- Closes the side of a robot's wrist and holds the outer bearing of the bevel wheel behind it.
- Datum: the wrist's middle plane; heights run outward.
- Wrist fork: flat face at 60 mm, ending in a round nose of 51 mm radius; 80 mm bore; four M4 threads on an 89 mm circle.
- Bearing: 35 × 55 × 10 mm, between 54 and 64 mm; its outer ring must be held from outside. The wheel's hub ends at 64 mm.
- Load: up to 1.4 kN from the teeth at peak torque, in either direction.
- Grease must stay in, dust out; the joint to the fork is closed with anaerobic sealant. The cover comes off to pack the wrist.
- Visible from outside and exposed to knocks.
- 800 a year, two per robot.

Cover and bearing seat in one piece save a separate bearing ring. A spigot of 79.97 mm centres it in the fork's bore and reaches in to 52 mm, past the bearing's inner face. The seat is bored 0.01 mm tight for the outer ring. The pressure on it is only 1,400/(55 × 10) = 2.5 MPa, so aluminium 6061 is enough.

A shoulder at 64 mm holds the ring. Inside it, a 49 mm relief runs on to 66 mm, so the turning hub and inner ring touch nothing. A closed wall 5 mm thick remains outside.

The flange is 102 mm across and follows the fork's round nose. Its outer edge is bevelled to 96 mm. The screw heads sink into counterbores and leave 5 mm of flange beneath them.

Sealant and the tight bearing seat hold the cover, and the flange gives a tool no hold. So two M5 threads run right through the flange, opposite each other on the 89 mm circle and midway between the screw holes. M5 × 25 screws, turned into them by turns, push on the fork's face and lift the cover. It is free of the bearing after 64 − 52 = 12 mm, and the screws reach 25 − 11 = 14 mm beyond the flange. The joint's face runs on all round each thread, so the sealant still closes it.

Every main surface is round about one axis, so I turn it from bar. Only the screw holes and the two threads need a mill. The outside is painted with the threads plugged, and a dab of grease then keeps dirt out of them.

CAD program (CadQuery, mm):

```python
"""Wrist cover."""

import cadquery as cq

SNUG = 0.01
SLIP = 0.03
CLEARANCE = {3: 3.4, 4: 4.5, 5: 5.5, 6: 6.6, 8: 9, 10: 11, 12: 13.5}
COUNTERBORE = {4: 8, 5: 10, 6: 11, 8: 15, 10: 18, 12: 20}
WRIST_ROOM = 80
EDGE = 0.5  # chamfer on the square outer corners
START, FLANGE, TOP = 52, 60, 71
SPIGOT = (WRIST_ROOM - SLIP) / 2
BORE = (55 - SNUG) / 2
SIDE_COVER_SCREWS, SIDE_COVER_SEAT = (89, 4), 65
SIDE_COVER_JACKS = (89, 2, 0)  # M5 threads midway between the screws; screws in them push the cover off the fork

# Half section as (radius, height) points
profile = [
    (SPIGOT - EDGE, START),
    (SPIGOT, START + EDGE),
    (SPIGOT, FLANGE),
    (51 - EDGE, FLANGE),
    (51, FLANGE + EDGE),
    (51, 68),
    (48, TOP),
    (0, TOP),
    (0, 66),
    (24.5, 66),
    (24.5, 64 + EDGE),
    (24.5 + EDGE, 64),
    (BORE, 64),
    (BORE, START + EDGE),
    (BORE + EDGE, START),
]

cover = cq.Workplane("XZ").polyline(profile).close().revolve(360, (0, 0, 0), (0, 1, 0))

diameter, count = SIDE_COVER_SCREWS
cover = (
    cover.faces(">Z")
    .workplane(origin=(0, 0, 0))
    .polarArray(diameter / 2, 180 / count, 360, count)
    .cboreHole(CLEARANCE[4], COUNTERBORE[4], TOP - SIDE_COVER_SEAT)
)

diameter, count, first = SIDE_COVER_JACKS
cover = (
    cover.faces(">Z")
    .workplane(origin=(0, 0, 0))
    .polarArray(diameter / 2, first, 360, count)
    .hole(5)
)

result = cover
```
